The rear shell of a soccer robot's head holds the face plate and turns on the neck's tilt servo. From the tilt axis and the head's middle: the face plate's back is 23 ahead, 92 wide, from 29 to 101 high, with M3 inserts at ±38, heights 36.5 and 93.5. Behind it sits a webcam, 80 × 29 × 24 deep, centred 65.5 high, in a clamp that reaches 29 back; its lead leaves to the rear at 24 to the robot's left, and ends in a USB plug of 16 × 8. The servo's horn and idler faces are 48 apart, each with M2.5 threads on a 22 circle. The horn, on the robot's left, also has a pilot 10 across and 2 high, and the head goes on from above. The idler's middle, 10 across and flush with its face, stands still while the disc round it turns. Stall torque is 7.3 N m, and the robot falls often. One is made each year.

An open box with two cheeks does both jobs in one piece. I print it in ABS, on its back, with support under the cheeks and the shallow ears; walls of 2.4 mm are enough for a light head.

The cheeks stand 48.2 apart, 0.1 clear on each side, and widen at the bottom so they slide over the servo easily. As the head comes from above, the horn's pilot needs a way in: a groove 10.4 wide runs from the cheek's lower end up to the axis. Four screws hold each cheek. If the horn side takes all the torque, each screw carries 7.3 / (4 × 0.011) = 166 N, about 23 MPa on the 2.9 mm floor under its head. On the idler's side the screws close the 0.1 mm gap, and a flat cheek would then rub on the idler's fixed middle. So that cheek has a recess in its inner face at the axis, 11 across and 0.5 deep, and bears only on the disc that turns with it.

Four posts of 13 mm take the face screws, which go in through bores from behind, so the face stays free of heads. A 10 × 22 slot in the rear wall passes the camera's lead with its plug.

The part in build123d (millimetres):

```python
"""Skull."""

from collections import namedtuple
from functools import cache
from math import cos, radians, sin
from build123d import *

SIDES = (1, -1)  # the robot's left and right
X = Vector(1, 0, 0)
Y = Vector(0, 1, 0)
UP = (Align.CENTER, Align.CENTER, Align.MIN)
CLEAR_M25 = 2.7
CLEAR_M3 = 3.4
CBORE_M25 = 5.0
CBORE_M3 = 6.4
EDGE_DEPTH = 9
FORK_PLAY = 0.1
Servo = namedtuple("Servo", "name tail face flange horn")
SERVO_HEAD = 13  # axis to the head end
LID_H = 3.5
HORN_H = 3.5
HORN_PCD = 22
PILOT_D = 10
PILOT_H = 2
MEDIUM = Servo("MX64", 61.1 - SERVO_HEAD, 20.5, 20.5 - LID_H, 20.5 + HORN_H)
HEAD_W, HEAD_Z0, HEAD_Z1, HEAD_R, HEAD_WALL = 92, 29, 101, 5, 2.4
HEAD_D = 60
FACE_T = 7
CHEEK_X, CHEEK_R, CHEEK_Z, CHEEK_FLOOR, CHEEK_LEAD = 32.5, 15, 12, 3, 3
IDLER_RECESS_D, IDLER_RECESS = 11, 0.5  # keeps the cheek off the idler's fixed middle
CHIN_Y, CHIN_LAND, CHIN_H = 4 - HEAD_D / 2, 1.2, 9
EAR_D, EAR_H, EAR_Y, EAR_Z = 26, 3, -4, 59
LENS_Z = 65.5
HEAD_SCREWS = [(s * 38, z) for s in SIDES for z in (HEAD_Z0 + 7.5, HEAD_Z1 - 7.5)]
POST_D, POST_FLOOR = 13, 4
CAMERA_LEAD_X = 24


def horn_points(count=8):
    """The horn's bolt circle; four screws take its diagonal holes."""
    return [(HORN_PCD / 2 * cos(radians(45 + 360 * k / count)), HORN_PCD / 2 * sin(radians(45 + 360 * k / count))) for k in range(count)]


def holes(points, d):
    with Locations(*points):
        Circle(d / 2, mode=Mode.SUBTRACT)


def box(x0, x1, y0, y1, r=0, mode=Mode.ADD):
    """A rectangle between these bounds, in the open sketch."""
    with Locations(((x0 + x1) / 2, (y0 + y1) / 2)):
        if r:
            RectangleRounded(abs(x1 - x0), abs(y1 - y0), r, mode=mode)
        else:
            Rectangle(abs(x1 - x0), abs(y1 - y0), mode=mode)


def edge_holes(points, way, d, depth=EDGE_DEPTH):
    """Holes that start at the points and run along way, in the open part."""
    with Locations(*[Plane(p, z_dir=way).location for p in points]):
        Cylinder(d / 2, depth, align=UP, mode=Mode.SUBTRACT)


def head_outline(inset=0):
    with BuildSketch() as outline:
        box(inset - HEAD_W / 2, HEAD_W / 2 - inset, HEAD_Z0 + inset, HEAD_Z1 - inset)
        fillet(outline.vertices().group_by(Axis.Y)[-1], HEAD_R - inset)
    return outline.sketch


@cache
def make_skull():
    """An open box behind the face, with ears, and two cheeks that grip the tilt servo's horn and idler."""
    front, back, inner = FACE_T - HEAD_D / 2, HEAD_D / 2, MEDIUM.horn + FORK_PLAY
    with BuildPart() as skull:
        with BuildSketch(Plane.XZ.offset(-front)):
            add(head_outline())
        extrude(amount=front - back)
        fillet(skull.edges().group_by(Axis.Y)[-1].filter_by(lambda e: e.center().Z > HEAD_Z0 + 1), HEAD_R - 2)
        with BuildPart(mode=Mode.ADD):  # the cheeks
            with BuildSketch(Plane.XZ):
                with BuildLine():
                    Polyline((HEAD_W / 2, HEAD_Z0 - CHIN_LAND), (HEAD_W / 2, HEAD_Z0), (inner, HEAD_Z0), (inner, CHEEK_LEAD - CHEEK_R),
                             (inner + CHEEK_LEAD / 3, -CHEEK_R), (CHEEK_X, -CHEEK_R), (CHEEK_X, CHEEK_Z))
                    TangentArc((CHEEK_X, CHEEK_Z), (HEAD_W / 2, HEAD_Z0 - CHIN_LAND), tangent=(0, 1))
                make_face()
                mirror(about=Plane.YZ)
            extrude(amount=HEAD_D, both=True)
            with BuildSketch(Plane.YZ):
                Circle(CHEEK_R)
                Polygon((1.5 - CHEEK_R, -6.4), (CHEEK_R - 1.5, -6.4), (back - HEAD_R, HEAD_Z0), (CHIN_Y, HEAD_Z0), (CHIN_Y, HEAD_Z0 - CHIN_H), align=None)
            extrude(amount=HEAD_W, both=True, mode=Mode.INTERSECT)
        for s in SIDES:
            with Locations(Plane((s * HEAD_W / 2, EAR_Y, EAR_Z), z_dir=X * s).location):
                Cone(EAR_D / 2 + EAR_H, EAR_D / 2, EAR_H, align=UP)
        with BuildSketch(Plane.XZ.offset(-front)):
            add(head_outline(HEAD_WALL))
            holes(HEAD_SCREWS, POST_D)
        extrude(amount=front - back + HEAD_WALL, mode=Mode.SUBTRACT)
        edge_holes([(x, front, z) for x, z in HEAD_SCREWS], Y, CLEAR_M3)
        edge_holes([(x, front + POST_FLOOR, z) for x, z in HEAD_SCREWS], Y, CBORE_M3, HEAD_D)
        with BuildSketch(Plane.XZ.offset(-back)):  # way out for the camera's lead and plug
            box(CAMERA_LEAD_X - 5, CAMERA_LEAD_X + 5, LENS_Z - 20, LENS_Z + 2, 3)
        extrude(amount=HEAD_WALL, mode=Mode.SUBTRACT)
        for s in SIDES:
            edge_holes([(s * MEDIUM.horn, y, z) for y, z in horn_points(4)], X * s, CLEAR_M25)
            edge_holes([(s * (MEDIUM.horn + CHEEK_FLOOR), y, z) for y, z in horn_points(4)], X * s, CBORE_M25, 20)
        with BuildSketch(Plane.YZ.offset(MEDIUM.horn)):  # the horn's pilot slides up this groove
            SlotCenterPoint((0, -CHEEK_R / 2), (0, 0), PILOT_D + 0.4)
        extrude(amount=PILOT_H + 0.3, mode=Mode.SUBTRACT)
        edge_holes([(-inner, 0, 0)], -X, IDLER_RECESS_D, IDLER_RECESS)
    return skull.part


result = make_skull()
```
